This is the middle of a 4.2 kg field rover's frame. It carries the gearbox and anchors the rear axle's links. Positions are (x, y, z) in mm: forward, from the middle plane, and up from the frame's datum.

The gearbox, 52 wide, stands at z −43 on four 2.9 screws from below, x 150.5 and 160.5, y ±22. The speed controller (34 × 28) and a relay (32 × 27) lie behind it. Side plates bear on y ±50, with screws at (x, z) (85, −5), (85, 6) and (205, −37). The deck's underside is at z 28, with M3 screws at (85, ±63).

Link balls, 8 wide, sit at (88, ±43, −50) and (80, ±37, −31), and the links lead rearward. A wedged wheel pulls 200 N in a lower link and 65 N in an upper. An 11 mm shaft falls from (131, 0, −23) to (18, 0, −50); that end drops 15 further. Stay above z −60. Wet soil; five a year.

The part joins a floor, two uprights and four slanting ball forks, and only five are needed a year. I print it in one piece in sintered PA12, which needs no mould and no supports.

The links pull at the rear, so the floor is 9 mm thick there and tapers to 2.5 mm in front. Pockets underneath leave a 2.5 mm skin. Buttresses behind the forks lead the pull into the floor. Each fork has a 3 mm cheek under the screw's head and a 9 mm cheek for its thread. The cheeks' middles lie 5.5 and 8.5 mm from the ball's, so at 200 N the thin cheek takes up to 200 × 8.5 / 14 = 121 N. That presses 121 / (2.9 × 3) = 14 N/mm², which nylon bears.

Uprights 7 mm thick take the side plates' screws and end in 6 mm ears under the deck. An 18 mm wide notch in the floor's rear edge lets the shaft swing down. The gearbox screws' heads are sunk nearly flush with the floor's underside, so they do not catch on clods. Lips 3 mm thick stiffen the sides.

The model, in CadQuery:

```python
"""Tub."""

import math
import cadquery as cq

TYRE_D = 106
RAKE = 6  # frame and shell stand nose up
BODY = cq.Location(cq.Vector(21, 0, 117), cq.Vector(0, 1, 0), -RAKE)  # the frame's place in the rover; this part's sizes count from the frame's datum
SCREW_CLEAR, SCREW_PILOT, SCREW_HEAD = 3.2, 2.3, 6.2  # holes for 2.9 tapping screws in nylon
M3_CLEAR = 3.4
BALL_W = 8
GEARBOX_AT = (152.5, 0, -23.5)  # output axis, at the rear bearing
FOOT_SCREWS = [(x, z) for x in (-22, 22) for z in (-2, 8)]
REAR_TILT = 20  # the rear pinion points up at the gearbox
TRAILING_ARM = (88, 43, -50), (16, 43, -9)
REAR_UPPER = (80, 37, -31), (7, 13, 28)
LUG_D, CHEEK, THREAD_CHEEK, FORK_PLAY, FORK_LEAD = 11, 3, 9, 0.2, 0.6
FRAME_HALF = 50
UPRIGHT_SCREWS = ((85, -5), (85, 6))
TUB_FLOOR = ((90, -52), (213, -45.5), (213, -43), (90, -43))
TUB_LIP = ((90, -50), (200, -45), (200, -36), (90, -42))
TUB_UPRIGHT = ((84, -53), (97, -51), (98, -43), (88, -24), (91, -14), (91, 28), (79, 28), (79, -14), (72, -24), (72, -35), (82, -44))
TUB_BUTTRESS = ((87, -49), (101, -49), (101, -42.5), (94, -37), (94, -25.5), (87, -25.5))  # behind the links' forks
TUB_SPARE_HOLES, TUB_SCREW = ((81, -23.5), (82, -38.5)), (205, -37)
TUB_EAR_AT, TUB_EAR_T = (85, 63), 6  # the deck is screwed on from below here
DECK_Z = 28
X, Y, Z = cq.Vector(1, 0, 0), cq.Vector(0, 1, 0), cq.Vector(0, 0, 1)
SIDES = (-1, 1)  # right, left


def aim(at, z_dir, x_dir):
    """A place whose z points along z_dir, and whose x lies as near x_dir as it can."""
    z_dir = z_dir.normalized()
    return cq.Location(cq.Plane(at, x_dir - z_dir * x_dir.dot(z_dir), z_dir))


def point(place, at=(0, 0, 0)):
    return cq.Vector((place * cq.Location(cq.Vector(at))).toTuple()[0])


def way(place, direction):
    return point(place, direction) - point(place)


def block(xs, ys, zs, radius=0, along="Z"):
    """A box between two x, two y and two z, with its edges along one axis rounded."""
    size = [abs(b - a) for a, b in (xs, ys, zs)]
    box = cq.Workplane("XY").box(*size, centered=False).translate((min(xs), min(ys), min(zs)))
    return box.edges("|" + along).fillet(radius) if radius else box


def barrel(start, direction, length, diameter):
    """A boss, or when cut a hole."""
    plane = cq.Plane(cq.Vector(start), normal=direction)
    return cq.Workplane(plane).circle(diameter / 2).extrude(length)


def sided(at, s):
    return cq.Vector(at[0], s * at[1], at[2])


REAR_AXLE = cq.Location(cq.Vector(0, 0, TYRE_D / 2), cq.Vector(0, 1, 0), -REAR_TILT)


def pivot_of(link, s):
    """A rear link's ball on the tub: z is the screw, head outboard, and x points along the link."""
    a, b = point(BODY, sided(link[0], s)), point(REAR_AXLE, sided(link[1], s))
    screw = (b - a).cross(Z)
    screw = screw * math.copysign(1, screw.y * s)
    return BODY.inverse * aim(a, screw, b - a)


def lug(pivot, root, reach):
    """The two cheeks of a clevis, still in one block that reaches toward root; their free edges lead the ball in."""
    gap, r, span = (BALL_W + FORK_PLAY) / 2, LUG_D / 2, (-BALL_W / 2 - THREAD_CHEEK, BALL_W / 2 + CHEEK)
    lead = [(r - 2 * FORK_LEAD, gap), (r, gap + FORK_LEAD), (r + 1, gap + FORK_LEAD)]
    groove = (
        cq.Workplane("YZ")
        .polyline(lead + [(a, -z) for a, z in lead[::-1]])
        .close()
        .revolve(180, (0, 0, 0), (0, 1, 0))
    )
    cheeks = (
        barrel((0, 0, span[0]), Z, span[1] - span[0], LUG_D)
        .union(block((0, reach), (-r, r), span))
        .cut(groove)
    )
    return cq.Workplane(obj=cheeks.val().moved(aim(point(pivot), way(pivot, Z), root)))


def fork(pivot, below, above):
    """The gap between the cheeks, and the screw's holes."""
    up = math.copysign(1, way(pivot, Y).z)
    gap = (BALL_W + FORK_PLAY) / 2
    tool = (
        block((-6.8, 24), (-up * below, up * above), (-gap, gap))
        .union(barrel((0, 0, 0), Z, BALL_W / 2 + CHEEK, SCREW_CLEAR))
        .union(barrel((0, 0, BALL_W / 2 + CHEEK), Z, 12, SCREW_HEAD + 0.6))
        .union(barrel((0, 0, 0), -Z, BALL_W / 2 + THREAD_CHEEK, SCREW_PILOT))
    )
    return cq.Workplane(obj=tool.val().moved(pivot))


def side_piece(corners, s, inner, outer, radius=1.5):
    piece = (
        cq.Workplane("XZ", origin=(0, s * inner, 0))
        .polyline(corners)
        .close()
        .extrude(-s * (outer - inner))
    )
    return piece.edges("|Y").fillet(radius) if radius else piece


floor = TUB_FLOOR[-1][1]
tub = (
    cq.Workplane("XZ")
    .polyline(TUB_FLOOR)
    .close()
    .extrude(FRAME_HALF, both=True)
    .faces("|Y")
    .edges("<Z")
    .chamfer(2)
)
for s in SIDES:
    tub = tub.union(side_piece(TUB_LIP, s, FRAME_HALF - CHEEK, FRAME_HALF, 0))
    tub = tub.union(side_piece(TUB_UPRIGHT, s, FRAME_HALF - 7, FRAME_HALF))
    tub = tub.union(block((80.5, 89.5), (s * (FRAME_HALF - 11.5), s * (FRAME_HALF - 1)), (-10, 11), 3, "Y"))  # takes the rail screws' points
    x, y = TUB_EAR_AT
    tub = tub.union(block((x - 6, x + 6), (s * (FRAME_HALF - 7), s * (y + 5)), (DECK_Z - TUB_EAR_T, DECK_Z), 2))
    tub = tub.cut(barrel((x, s * y, DECK_Z), -Z, TUB_EAR_T, M3_CLEAR))
    tub = tub.union(side_piece(TUB_BUTTRESS, s, 24, FRAME_HALF - 1, 0))
    tub = tub.union(lug(pivot_of(TRAILING_ARM, s), cq.Vector(6, 0, 1), 12))
    upper = pivot_of(REAR_UPPER, s)
    tub = tub.union(lug(upper, X, 10))
    tub = tub.union(barrel(point(upper, (0, 0, BALL_W / 2 + CHEEK)), way(upper, Z), CHEEK, LUG_D))  # its slanting cheek runs on into the upright
    x, z = TUB_SCREW
    tub = tub.union(block((x - 5, x + 5), (s * (FRAME_HALF - 11.5), s * FRAME_HALF), (floor - 2, z + 5), 2, "Y"))
    tub = tub.cut(block((104, 143), (s * 12, s * 43), (floor - 10, floor - 2.5), 4))  # pockets under the floor
for s in SIDES:
    tub = tub.cut(fork(pivot_of(TRAILING_ARM, s), 12, 9))
    tub = tub.cut(fork(pivot_of(REAR_UPPER, s), 7, 12))
tub = tub.cut(block((80, 118), (-9, 9), (floor - 12, floor + 1), 6))  # the rear drive shaft swings through here
for x, z in TUB_SPARE_HOLES:
    for s in SIDES:
        tub = tub.cut(barrel((x, s * FRAME_HALF, z), Y * -s, CHEEK, SCREW_PILOT))
for x, z in FOOT_SCREWS:
    tub = tub.cut(barrel((GEARBOX_AT[0] + z, x, floor), -Z, 10, SCREW_CLEAR))
    tub = tub.cut(barrel((GEARBOX_AT[0] + z, x, floor - 3), -Z, 10, SCREW_HEAD))
for x, z in [*UPRIGHT_SCREWS, TUB_SCREW]:
    for s in SIDES:
        tub = tub.cut(barrel((x, s * FRAME_HALF, z), Y * -s, 10, SCREW_PILOT))

result = tub
```
